A drone of 60 kg lands on two side frames, of which this is the left. From the ground point under the aircraft's centre, with x left, y rearward and z up, its ends seat in two sockets bored 20.2 mm and 37 mm deep, at (152, -345, 461) and (162, 192, 357). Both sockets point down and lean 11 degrees forward, and an M4 bolt crosses each 23 mm from the end, the front one fore and aft, the rear one turned 51 degrees from that, with its rearward end to the left. It must touch the ground near x = 208, about 410 mm ahead of centre and 230 mm behind, on rubber pads 2.5 mm thick. A spreader throws granules sideways at 51 to 61 mm above the ground, and nothing may block them beside it. Hard landings put 580 N on the rear foot and 300 N on the front one. 20,000 a year, in fertiliser and mud.

Two legs and a rail can be one continuous tube, without joints to crack or trap fertiliser. The sockets take 20 mm tube. I choose a 1.5 mm wall in 6061: seen from above, the rear foot stands about 67 mm from the leg's upper bend, so 580 N gives 39 N m there, or 104 MPa.

Six bends share one radius of 60 mm, three diameters, so a single set of bending tools does them all. The tube is bent in the softer T4 temper and aged to T6 afterwards, because in full temper it could crack.

The legs splay 7.5 degrees to widen the stance. At each foot the tube turns sharply up again, so only the two bends touch the ground. Between them the rail runs with its underside about 71 mm up beside the spreader, 10 mm above the granules. A 4.2 mm hole near each end takes the cross bolt. These are drilled after bending, so they line up with the sockets, and the loop is then anodised.

CAD program (build123d, mm):

```python
"""Left loop."""

import math
from collections import namedtuple
from functools import cache
from build123d import *

DECK_Z, DECK_PITCH = 428, 11
FRAME_HALF = 28
LEG_D, LEG_WALL, LEG_BEND, LEG_SPLAY = 20, 1.5, 60, 7.5
Leg = namedtuple("Leg", "seat turn drop rake long bar")
FRONT_LEG = Leg(seat=(152, -345), turn=0, drop=76, rake=-19, long=528, bar=160)
REAR_LEG = Leg(seat=(162, 202), turn=-51, drop=94, rake=28, long=434, bar=124)
KNEES = [(202, -293, 78), (202, 96, 82)]
BRACKET_T = 5
LEG_BOLT_Z = -28
PITCH = {2: 0.4, 3: 0.5, 4: 0.7, 5: 0.8, 6: 1, 8: 1, 10: 1, 22: 1.5}  # thread pitches; from M8 on, fine threads
DECK = Pos(0, 0, DECK_Z) * Rot(-DECK_PITCH, 0, 0)
UP = (0, 0, 1)
CUT = Mode.SUBTRACT


def slope(angle):
    return math.tan(math.radians(angle))


def spot(place, *point):
    return (place * Pos(*point)).position


def way(place, direction):
    return spot(place, *direction) - place.position


def rounded_path(points, radii, closed=False):
    """Straights and arcs through corner points."""
    points, corners = [Vector(p) for p in points], []
    for k, (p, r) in enumerate(zip(points, radii)):
        if not r:
            corners.append([p])
            continue
        a, b = (points[k - 1] - p).normalized(), (points[(k + 1) % len(points)] - p).normalized()
        half = math.radians(a.get_angle(b)) / 2
        corners.append([p + a * (r / math.tan(half)), p + (a + b).normalized() * (r / math.sin(half) - r), p + b * (r / math.tan(half))])
    edges = []
    for here, there in zip(corners, corners[1:] + corners[:closed]):
        if len(here) == 3:
            edges.append(Edge.make_three_point_arc(*here))
        edges.append(Edge.make_line(here[-1], there[0]))
    return Wire(edges)


def outline(points, z=0, plane=Plane.XY):
    """A sketch through corners (x, y) or (x, y, radius)."""
    return Face(rounded_path([plane.from_local_coords((p[0], p[1], z)) for p in points], [p[2] if len(p) > 2 else 0 for p in points], True))


def turned(profile, mode=Mode.ADD, at=Location(), arc=360):
    """A revolve of corners (radius, z) about the z axis of a place."""
    return revolve(at * outline(profile, plane=Plane.XZ), Axis(at.position, way(at, UP)), arc, mode=mode)


Hole = namedtuple("Hole", "place d depth kind", defaults=["drill"])  # it runs down the place's z axis; drill, ream, tap or blind tap


def drill(holes):
    cutters = []
    for place, d, depth, kind in holes:
        profile = [(0, 0), (d / 2, 0), (d / 2, -depth), (0, -depth)]
        if kind == "blind tap":
            core, floor = (d - PITCH[d]) / 2, -depth - 3 * PITCH[d]
            profile[3:] = [(core, -depth), (core, floor), (0, floor - core * slope(31))]
        with BuildPart(mode=Mode.PRIVATE) as cutter:
            turned(profile, at=place)
        cutters.append(cutter.part)
    add(cutters, mode=CUT)


def bent_tube(points, radius, d, wall=0):
    path = rounded_path(points, [0] + [radius] * (len(points) - 2) + [0])
    with BuildSketch(Plane(origin=points[0], z_dir=Vector(points[1]) - Vector(points[0]))) as section:
        Circle(d / 2)
        if wall:
            Circle(d / 2 - wall, mode=CUT)
    return sweep(section.sketch, path)


ALONG_Y = Rot(-90, 0, 0)


def leg_seat(leg, side=1):
    return Pos(side * leg.seat[0], leg.seat[1], -FRAME_HALF) * Rot(0, 0, side * leg.turn)


def leg_line(leg, down, side=1):
    """A point that far down a leg from its upper bend."""
    splay, rake = math.radians(LEG_SPLAY), math.radians(leg.rake)
    run = Vector(side * math.sin(splay), math.cos(splay) * math.sin(rake), -math.cos(splay) * math.cos(rake))
    return spot(DECK, side * leg.seat[0], leg.seat[1], -leg.drop) + run * down


def loop_corners(side=1):
    ends = [[spot(DECK * leg_seat(leg, side), 0, 0, -BRACKET_T), leg_line(leg, 0, side), leg_line(leg, leg.long, side)] for leg in (FRONT_LEG, REAR_LEG)]
    return ends[0] + [Vector(side * x, y, z) for x, y, z in KNEES] + ends[1][::-1]


def leg_bolt_hole(place=Location()):
    return Hole(place * Pos(0, 14, LEG_BOLT_Z) * ALONG_Y, 4.2, 28)


def loop_holes(side=1):
    return [leg_bolt_hole(DECK * leg_seat(leg, side)) for leg in (FRONT_LEG, REAR_LEG)]


@cache
def make_left_loop():
    with BuildPart() as loop:
        bent_tube(loop_corners(), LEG_BEND, LEG_D, LEG_WALL)
        drill(loop_holes())
    return loop.part


result = make_left_loop()
```
